The upper seat of a breaker on its 35 mm rail has to be a spring. It carries the breaker, at most 0.4 kg or 3.9 N, without sagging. When a fitter pushes the breaker down by hand, it must yield another 1.6 mm so that the catch below comes free.

Measure up from the rail's upper edge and out from the middle of the breaker:

- The rail's edge is straight, and its lip is 1 mm thick.
- The base has a flat wall 4.2 mm up, across its full width of 45 mm.
- Two hooks, 6 to 12 mm out on either side, stand 1.3 mm behind the face that the rail rests on. Lip and spring both lie in that gap.
- A keeper on that face, 3 mm wide and 0.45 mm high, sits at the middle and ends 3 mm up. The spring snaps past it and stays there when the breaker is off the rail.

Other breakers stand against both flanks. 300,000 a year.

A single bent wire can be both seat and spring here. At 1.1 mm thick it fits the 1.3 mm gap in front of the hooks and the 1.2 mm between keeper and wall, and is thicker than the lip it bears on.

Its middle lies flat against the wall. From there two arms slope down to tips 21 mm out, nearly as far as the flanks, because long arms bend with less stress. Free, the tips hang 0.75 mm below the rail's edge.

The middle has 0.05 mm of play, so the rail lifts each tip by 0.7 mm. With EI = 14,800 Nmm², arms of 18.6 mm and 4.8 mm between supports, that takes 6 x 14,800 x 0.7 / (18.6² x 51.6) = 3.5 N. Both tips give 7 N against the breaker's 3.9 N.

Pushed 1.6 mm further, they need 7 x 2.3 / 0.7 = 23 N, an easy push. The stress is then 11.5 x 18.6 / 0.131 = 1630 N/mm². That is close to what hard-drawn spring wire bears, so lasting set has to be tested.

CAD program (CadQuery, mm):

```python
"""Rail spring. Y points up, with the rail's upper edge at Y = 17.3; X = 0 is the middle of the breaker."""

import math

import cadquery as cq

WALL = 1.5
HALF = 22.5
INNER = HALF - WALL
RAIL_SEAT = 17.7
RECESS_HIGH = 21.5
RAIL_WIRE, RAIL_W, RAIL_LIFT = 1.1, 35, 0.75

low, high = RAIL_W - RAIL_SEAT - RAIL_LIFT + RAIL_WIRE / 2, RECESS_HIGH - 0.05 - RAIL_WIRE / 2  # drawn free; the rail lifts its tips


def rail_spring_path():
    slope = math.atan2(high - low, INNER - 3)
    t = 6 * math.tan(slope / 2)  # from each corner to the ends of its radius 6 bend
    dx, dy = t * math.cos(slope), t * math.sin(slope)
    return (
        cq.Workplane("XY")
        .moveTo(-INNER, low)
        .lineTo(-3 - dx, high - dy)
        .tangentArcPoint((-3 + t, high), relative=False)
        .lineTo(3 - t, high)
        .tangentArcPoint((3 + dx, high - dy), relative=False)
        .lineTo(INNER, low)
    )


path = rail_spring_path()
d = RAIL_WIRE

result = (
    cq.Workplane(cq.Plane(origin=(-INNER, low, 0), xDir=(0, 0, 1), normal=(INNER - 3, high - low, 0)))
    .circle(d / 2)
    .sweep(path)
)
```
